Between the elbow and the wrist of a small robot arm, two end hubs face each other 51 mm apart. Design the member that joins them.

Each hub has a round spigot, 6.9 mm in diameter and 18 mm long, on the common axis, with a flange 20 mm across behind it. An M2 thread crosses each spigot 5 mm from its flange. The two threads must end up in line, since they set the wrist's angle to the elbow. The hubs are glued on.

Bending reaches 0.8 N m in normal work and 2 N m when the elbow stalls. Every gram here loads the shoulder. 5,000 a year.

Standard 9 x 1 mm tube in 6061-T6 fits the hubs as it comes: its 7 mm bore leaves 0.1 mm over the spigots for glue. Only sawing, drilling and chamfering remain, so it needs no tooling beyond a jig.

It is cut to 51 mm, so both ends meet the hubs' flanges. The spigots fill 18 mm at each end and leave 15 mm of plain tube. There 2 N m gives 2,000 / 45 = 44 MPa, far below the alloy's yield of about 275 MPa. The piece weighs about 3.5 g.

Two 2.2 mm holes for the M2 screws go through the same side of the wall, 5 mm from each end. Drilling both in one jig sets the hubs' angle to each other. The mouths of the bore are chamfered 0.3 mm, so that the spigots enter without scraping off the glue.

CAD program (FreeCAD, mm):

```python
"""Tube."""

import FreeCAD as App
import Part
from FreeCAD import Vector

M2_CLEAR = 2.2
MOUTH = 0.3  # lead-in at both ends of the bore
SERVO_AXIS = 10.1
CLUSTER_X = 10
ANGLE_CLUSTERS = (28.5, 23.5)
TUBE_D, TUBE_WALL, FLANGE_HUB_T, CROSS_SCREW_Z = 9, 1, 3, 5
TUBE_BORE = TUBE_D - 2 * TUBE_WALL
FOREARM_L = 129
TUBE_FROM = CLUSTER_X - SERVO_AXIS + ANGLE_CLUSTERS[0] + FLANGE_HUB_T
TUBE_L = FOREARM_L - SERVO_AXIS - CLUSTER_X - ANGLE_CLUSTERS[1] - FLANGE_HUB_T - TUBE_FROM

tube = Part.makeCylinder(TUBE_D / 2, TUBE_L)
tube = tube.cut(Part.makeCylinder(TUBE_BORE / 2, TUBE_L))
bore_edges = [
    e for e in tube.Edges
    if isinstance(e.Curve, Part.Circle) and abs(e.Curve.Radius - TUBE_BORE / 2) < 1e-4
]
tube = tube.makeChamfer(MOUTH, bore_edges)
for z in (CROSS_SCREW_Z, TUBE_L - CROSS_SCREW_Z):
    tube = tube.cut(Part.makeCylinder(M2_CLEAR / 2, TUBE_D, Vector(0, 0, z), Vector(1, 0, 0)))

result = tube
Part.show(result)
```
